- Carries a robot's forearm on its reducer and closes the grease room in front.
- Datum: the reducer's output face; forward is positive.
- Reducer output: flange 92 mm across, eight M6 on 72.
- The reducer's fixed body, 112 mm across, ends at −4. Screw heads round it, out to 135 mm, end at −12.
- Forearm: recess 158 mm across, its floor at +8; eight M6 screws on 146, turned 22.5° from the others, enter 15 mm.
- A guard tube passes through the middle on a 44 mm seat. Its 86 mm flange shares the inner screws.
- The housing's bore is 162 mm.
- Moment: 200 N·m at rest, 400 moving. Torque: 100 N·m.
- 60 a year.

The forearm's screws need 15 mm of thread, but over the reducer there is room for only 8 mm of plate. So the plate is a thin disc with a thick rim. The web is 8 mm over the flange and 10 mm beyond it, 2 mm clear of the fixed body. From 132 mm outward the rim deepens to 18 mm, which ends 2 mm short of the screw heads.

The 2 mm step fits round the 92 mm flange and centres the plate. The outside, 157.96 mm, centres the forearm. Both are turned from 6061 bar, which is light at the end of an arm, and 15 mm of thread is 2.5 diameters, enough for M6 in aluminium.

At 400 N·m the inner screws see most: 4 × 400 / (8 × 0.072) = 2.8 kN each, within what a tightened M6 of grade 8.8 holds.

The model, in CadQuery:

```python
"""J4 output plate."""

import cadquery as cq

M6, M6_CLEAR = 6, 6.6
PLAY = 0.04
J4_SEAT_S = 204
J4_BORE = 44
J4_FACE, J4_FLANGE_D, J4_FLANGE_PCD, J4_OUTPUT_PCD, J4_OUTPUT_D = 32, 92, 72, 146, 158  # the reducer's output flange, and the plate on it
NECK_S = 240

J4_THICK = NECK_S + 4 - J4_SEAT_S
J4_PLATE_RIM = J4_THICK - 18
J4_PLATE = [
    (J4_BORE / 2, J4_FACE),
    (J4_FLANGE_D / 2, J4_FACE),
    (J4_FLANGE_D / 2, J4_FACE - 2),
    (J4_OUTPUT_PCD / 2 - 7, J4_FACE - 2),
    (J4_OUTPUT_PCD / 2 - 7, J4_PLATE_RIM),
    (J4_OUTPUT_D / 2 - PLAY / 2, J4_PLATE_RIM),
    (J4_OUTPUT_D / 2 - PLAY / 2, J4_THICK),
    (J4_BORE / 2, J4_THICK),
]
INSIDE_CORNERS = [J4_PLATE[1], J4_PLATE[3]]


def is_outside_corner(edge):
    return all(
        abs(edge.radius() - r) > 0.01 or abs(edge.Center().z - z) > 0.01
        for r, z in INSIDE_CORNERS
    )


def make_j4_plate():
    """It carries the forearm on the reducer's output flange, and shuts the grease room at the front. The reducer's output face is z = 32; +z is forward."""
    plate = (
        cq.Workplane("XZ")
        .polyline(J4_PLATE)
        .close()
        .revolve(360, (0, 0), (0, 1))
        .edges("%CIRCLE")
        .filter(is_outside_corner)
        .chamfer(0.5)
    )
    return (
        plate
        .faces(">Z")
        .workplane(origin=(0, 0, J4_THICK))
        .polarArray(J4_OUTPUT_PCD / 2, 22.5, 360, 8)
        .hole(M6)
        .faces(">Z")
        .workplane(origin=(0, 0, J4_THICK))
        .polarArray(J4_FLANGE_PCD / 2, 0, 360, 8)
        .hole(M6_CLEAR)
    )


result = make_j4_plate()
```
